A racking interlock needs three small pivots, 1,800 a year in all. One carries a bell crank, and the other two guide a sliding plate.

Each stands in a reamed 8 mm hole in a steel plate 5 thick; take the face it stands out from as datum. The crank has a bore of 8 and the slide a slot 8.3 wide. Both are 4 thick, and their near face must run 4.2 off the plate. They have to stay on, yet come off for service. An operator's push of 20 N turns a right angle at the crank, so its pivot sees about 28 N. The slide's foot drops 10 into a notch of the cell's rail and locks the breaker in place. Racking takes 2,000 N, and an operator who racks without first freeing the slide can put all of that on its foot, 20 below the lower of its two pivots, which are 24 apart. There is no room to hold a nut behind the plate.

All three positions ask for the same seat, collar and clip, so one turned stud serves them. Free-cutting steel bar suits a small turned part in this number, and at the crank the load of 28 N is no test of it.

At the slide the studs can't be what locks it. On its own, the lower one takes 2,000 x 44 / 24, or about 3,700 N, at 6.2 from the plate. That bends its seat with 450 MPa, where the steel yields at about 400, and a breaker that is still closed could be racked. So the plate's designer is asked for two steel bars 10 x 10 x 45, upright from 2 above the rail, one along each edge of the slide and 0.2 clear of it, each welded to the plate with a 3 mm fillet down both long sides. The slide's designer is asked to open the slot from 8.3 to 9, so that the slide meets the bars before the studs. The bars then take the push, and the studs only hold the slide to the plate. The push comes 7 below the bars, and loads the lower end of one with 2,000 x 52 / 45, or about 2,300 N. Even if only the last 10 of its two welds bear that, they see about 90 MPa, well within mild steel. The stud is fit for the slide only with both changes.

The seat is 5 long, the full thickness of the plate, and 8.03 in diameter. It has a tapered lead, so it presses in from one side and needs no nut. A collar, 14 across and 4 thick, stops it at the right depth and holds the moving part off the plate.

Beyond the collar the journal is 7.94, which turns in the bore of 8 and has 0.53 to spare on each side in the slot of 9. A groove 8.4 from the plate takes a snap-on clip, 12 across, which overlaps each edge of that slot by at least 1.3. That leaves 0.4 of end play on a part 4 thick. The stud is zinc-plated.

The model, in OpenSCAD:

```openscad
// Interlock stud.

$fn = 96;

RUN = 0.06;
TIGHT = 0.03;
PLAY = 0.2;
E_CLIP = [6, 12, 0.7];  // for an 8 mm shaft: groove, outside, thickness
PLATE_T = 5;
POST_D = 8;
INTERLOCK_T = 4;
INTERLOCK_OFF = 4;

d = POST_D;
seat = PLATE_T;
grip = INTERLOCK_T + 2 * PLAY;
collar = INTERLOCK_OFF;
play = RUN;

// Revolves a profile of [radius, height] about z.
module turned(corners) {
    rotate_extrude() polygon(corners);
}

module shaft(d, start, end, lead = 0.5) {
    turned([
        [0, start], [d / 2 - lead, start], [d / 2, start + lead],
        [d / 2, end - lead], [d / 2 - lead, end], [0, end]
    ]);
}

module groove(d, root, start, end) {
    turned([[root / 2, start], [d, start], [d, end], [root / 2, end]]);
}

module clip_groove(d, at) {
    groove(d, E_CLIP[0], at, at + E_CLIP[2] + 0.05);
}

difference() {
    union() {
        shaft(d - play, -1, collar + grip + 2.5);
        turned([
            [0, -seat], [d / 2 - 0.3, -seat], [(d + TIGHT) / 2, 0.8 - seat],
            [(d + TIGHT) / 2, 0], [0, 0]
        ]);
        cylinder(d = d + 6, h = collar);
    }
    clip_groove(d, collar + grip);
}
```
